On the plotter's fixed wheel axles, something has to hold the wheel's bearing exactly 8 mm from the mounting plate. Eight a machine makes 16,000 a year.

The part is threaded over an M5 bolt. One end stands on a flat 3 mm aluminium plate with a 5.3 mm hole. The other end presses on an MR105 bearing: its inner ring is 5 mm in the bore and 7.3 mm outside, and directly beyond that begin the shield and outer ring, which turn. The bolt clamps the stack with about 1 kN.

The axle runs parallel to the face of a rail 6 mm below its centre, so keep clear of that. Wheels on both sides must line up with their track, so length and squareness count. Indoor, dry.

The bearing end decides the shape. It may touch only the inner ring, which ends at 7.3 mm, so the spacer finishes in a nose 6.8 mm across. A 45-degree cone leads from there back to the full diameter.

That diameter is 8 mm. It gives the plate a wider seat than the nose would, and it leaves 2 mm to the rail's face. The bore is 5.1 mm, so the part sits nearly concentric on the bolt, with a 0.2 mm chamfer at the nose to keep a burr off the bearing.

Clamping is the real load. The nose's ring, from 5.5 to 6.8 mm, has 12.6 mm² of area, so 1 kN gives about 80 MPa, which 6061-T6 aluminium bears easily. At 16,000 a year the part suits bar work: drilled, nosed and parted off bright bar, which already has its outside finish. The 8 mm length is then the only size to watch.

The part in CadQuery (millimetres):

```python
"""Spacer."""

import cadquery as cq

AXLE_HOLE = 5.1
SPACER, SPACER_D, SPACER_NOSE_D = 8, 8, 6.8

r, nose, bore = SPACER_D / 2, SPACER_NOSE_D / 2, AXLE_HOLE / 2

result = (
    cq.Workplane("XZ")
    .polyline([
        (bore, 0),
        (r, 0),
        (r, SPACER - r + nose),
        (nose, SPACER),
        (bore + 0.2, SPACER),
        (bore, SPACER - 0.2),
    ])
    .close()
    .revolve(360, (0, 0, 0), (0, 1, 0))
)
```
